Design the last binding of a transformer, which goes level round core and coil and ties them together against buzz and handling.

From the board's face (z 0) and the coil's axis: the taped core has flat ends at y ±16.1, is 22 mm wide in x and reaches z 21.2. Its halves meet at z 10.8. In the open sides the coil stands out near y 0, to x 13.05 on one side and x -12.65 on the other. The lower flange reaches radius 13.35, with its upper face at z 6.4 or less. The upper flange is notched and stands out no farther than x 12.5, at y ±4.7. Leads and pin rails fill the space below the lower flange. One sleeved lead comes out through a groove in that flange, near x 12.6 and y 8, and reaches z 6.8 there. Temperatures go up to 125 °C. Each year takes 300,000.

Adhesive polyester tape suits a path like this: it is flat on the ends of the core, convex over the coil, and can be wound from the roll in one turn of the assembly.

The belt is 12 mm wide, from z 6.9 to 18.9. Its lower edge clears the lower flange by 0.5 mm, so the tape does not ride up on that rim, and the leads below stay free, the highest by only 0.1 mm: the tape must not be wound any lower. The width also covers the joint between the core halves at both ends.

On the open sides it is drawn as a smooth bow out to x ±13.1, just over the coil at +x and 0.45 mm off it at -x. Wound taut, the tape runs straighter and rests on the upper flange's corners at y ±4.7. Thanks to the notches, these stand out less than the coil, so the tape bears on the coil between them too. The build is 0.1 mm, so it adds only 0.2 mm to the length along y.

The model, in OpenSCAD:

```openscad
// Belt. Flat on the wrapped ends of the core, and bowed over the coil on both sides.
// Here z 0 is the belt's lower edge, 6.9 above the board's face.

$fn = 96;

CORE_LENGTH = 32;
CORE_DEPTH = 22;
TAPE = 0.1;
BELT_WIDTH = 12;
BELT_CORNER = 0.4;
BELT_BULGE = 13.1;

x = (CORE_DEPTH + BELT_CORNER) / 2;
y = CORE_LENGTH / 2 + TAPE;

// radius of the bowed sides, from their chord and rise
rise = BELT_BULGE - x;
bow_radius = (y * y + rise * rise) / (2 * rise);

module plan() {
    intersection() {
        square([2 * BELT_BULGE + 2, 2 * y], center = true);
        for_both_bows();
    }
}

module for_both_bows() {
    intersection() {
        translate([BELT_BULGE - bow_radius, 0]) circle(bow_radius, $fn = 720);
        translate([bow_radius - BELT_BULGE, 0]) circle(bow_radius, $fn = 720);
    }
}

module inside() {
    offset(r = BELT_CORNER) offset(delta = -BELT_CORNER) plan();
}

linear_extrude(BELT_WIDTH)
    difference() {
        offset(delta = TAPE) inside();
        inside();
    }
```
